In the two-stage gearing that rolls a robot's upper arm, this wheel takes the drive from the motor's pinion and passes it to a layshaft. The pinion has 14 teeth of module 1.5, 20° pressure angle, a profile shift of +0.3 and 26 mm of width, and runs 94.5 mm from the layshaft; the shaft's seat measures 30.05 mm over a length of 25 mm, with a shoulder at one end and a key 8 mm wide, 7 mm high and 18 mm long, which stands 3.5 mm out of the shaft. The layshaft carries 205 Nm in service and 513 Nm at peak, both ways, in oil. Six hundred robots a year use one each.

The centre distance settles the teeth: 2 × 94.5 / 1.5 − 14 = 112, a reduction of 8 to 1. A shift of −0.3 matches the pinion's +0.3 and keeps that distance.

At peak the teeth carry 513 / 0.084 = 6.1 kN. That is much for module 1.5, so the wheel is 16MnCr5, hobbed and case-hardened, with 22 mm of width. The pinion's 26 mm cover it even if the two stand slightly offset.

It is a plain disc, turned before hobbing. The bore is ground to 30 mm after hardening and goes hot on the 30.05 mm seat. The 0.05 mm of shrink gives about 170 MPa, which holds some 500 Nm at a friction of 0.12. That covers service more than twice over and nearly reaches the peak; the key secures the rest. Its keyway is broached right through, 3.8 mm deep. Chamfers of 1 mm on both ends of the bore help the hot wheel on.

CAD program (FreeCAD, mm):

```python
"""Lay wheel."""

import math
import FreeCAD as App
import Part
from FreeCAD import Vector


def polar(radius, angle):
    return Vector(radius * math.cos(math.radians(angle)), radius * math.sin(math.radians(angle)), 0)


LEAD = 1  # lead-in chamfers
MODULE, TEETH, WIDE, SHIFT = 1.5, 112, 22, -0.3
THINNED = 0.06  # off each tooth, for backlash
LAY_SEAT = 30
LAY_KEY = (8, 7, 18)


def teeth():
    """Involute teeth, 20 degrees, from z = 0 upward, with a tooth on X."""
    pitch, angle = MODULE * TEETH / 2, math.radians(20)
    tip = MODULE * (TEETH / 2 + 1 + SHIFT)
    base, root = pitch * math.cos(angle), tip - 2.25 * MODULE
    thick = MODULE * (math.pi / 2 + 2 * SHIFT * math.tan(angle)) - THINNED

    def half(r):
        lean = math.acos(base / r)
        return math.degrees(thick / 2 / pitch + math.tan(angle) - angle - math.tan(lean) + lean)

    radii = [root + (tip - root) * f for f in (0, 0.12, 0.35, 0.65, 1)]
    step = 360 / TEETH
    edges = []
    for k in range(TEETH):
        at = 360 * k / TEETH
        rise, fall = ([polar(r, at + s * half(r)) for r in radii] for s in (-1, 1))
        fall.reverse()
        left, right = Part.BSplineCurve(), Part.BSplineCurve()
        left.interpolate(rise)
        right.interpolate(fall)
        edges += [
            left.toShape(),
            Part.LineSegment(rise[-1], fall[0]).toShape(),
            right.toShape(),
            Part.LineSegment(fall[-1], polar(root, at + step - half(root))).toShape(),
        ]
    return Part.Face(Part.Wire(edges)).extrude(Vector(0, 0, WIDE))


def bore(d, wide):
    """A bore along Z, chamfered at both ends."""
    r = d / 2
    points = [(0, 0), (r + LEAD, 0), (r, LEAD), (r, wide - LEAD), (r + LEAD, wide), (0, wide), (0, 0)]
    half = Part.Face(Part.makePolygon([Vector(x, 0, z) for x, z in points]))
    return half.revolve(Vector(0, 0, 0), Vector(0, 0, 1), 360)


def keyway(d, wide, deep, start, end):
    """A keyway in a bore, on X."""
    return Part.makeBox(d / 2 + deep, wide, end - start, Vector(0, -wide / 2, start))


bore_d = LAY_SEAT
key = LAY_KEY

part = teeth()
part = part.cut(bore(bore_d, WIDE))
part = part.cut(keyway(bore_d, key[0], key[1] / 2 + 0.3, 0, WIDE))

result = part
Part.show(result)
```
